Thin plastic tubes stick out on both sides of a model racing aircraft, with an antenna wire inside. Their ends need covering, so that they don't jab people or catch in nets.

- Tube: 3.17 mm outside, 0.6 mm wall, cut square, with at least 50 mm free.
- The cover goes on by hand after the tube is fitted, and comes off when the tube is replaced. No glue.
- It must stay on through motor vibration and crashes, and not split the tube.
- It may not disturb the antenna, so nothing that conducts.
- It should weigh well under a gram.
- 4,000 a year.

To cover a hard, square-cut end I want something soft, round and non-conducting that holds by its own stretch. A moulded TPE cap does that.

It is 5 mm in diameter and 17.5 mm long, with a half-round tip. The tube enters 14 mm, which leaves 3.5 mm of solid rubber beyond its end to take a knock.

Gripping the full 14 mm would make the cap hard to push on and could buckle the thin tube. So only the last 4 mm is tight, at 2.97 mm on a 3.17 mm tube, a stretch of nearly 7%. The rest of the bore is 3.25 mm and keeps the cap in line. A 0.4 mm flare at the mouth helps the tube in.

The wall round the guide is about 0.9 mm, thick enough to mould and thin enough to give. Whether the grip survives vibration is to be tested.

CAD program (FreeCAD, mm):

```python
"""Tube cap."""

import FreeCAD as App
import Part
from FreeCAD import Vector

SOFT_LEAD = 0.4
SOFT_EDGE = 0.6
TUBE_OD = 3.17
TUBE_GUIDE, TUBE_GRIP, TUBE_GRIP_L = 3.25, 0.2, 4  # the cap guides the tube, and grips only its end
TIP_D, TIP_L, TIP_DEPTH = 5, 17.5, 14


def tube_seat(depth):
    """A seat for an antenna tube, from its floor at z = 0 up to its mouth."""
    tight, guide = (TUBE_OD - TUBE_GRIP) / 2, TUBE_GUIDE / 2
    guide_z = TUBE_GRIP_L + SOFT_EDGE
    lead_z = depth - SOFT_LEAD
    grip = Part.makeCylinder(tight, TUBE_GRIP_L)
    return grip.multiFuse([
        Part.makeCone(tight, guide, SOFT_EDGE, Vector(0, 0, TUBE_GRIP_L)),
        Part.makeCylinder(guide, lead_z - guide_z, Vector(0, 0, guide_z)),
        Part.makeCone(guide, guide + SOFT_LEAD, SOFT_LEAD, Vector(0, 0, lead_z)),
    ])


bore = tube_seat(TIP_DEPTH)
bore.Placement = App.Placement(Vector(0, 0, TIP_DEPTH), App.Rotation(Vector(1, 0, 0), 180))

cap = Part.makeCylinder(TIP_D / 2, TIP_L - TIP_D / 2)
dome = Part.makeSphere(TIP_D / 2, Vector(0, 0, TIP_L - TIP_D / 2), Vector(0, 0, 1), 0, 90, 360)
cap = cap.fuse(dome).removeSplitter()
cap = cap.cut(bore).removeSplitter()

result = cap
Part.show(result)
```
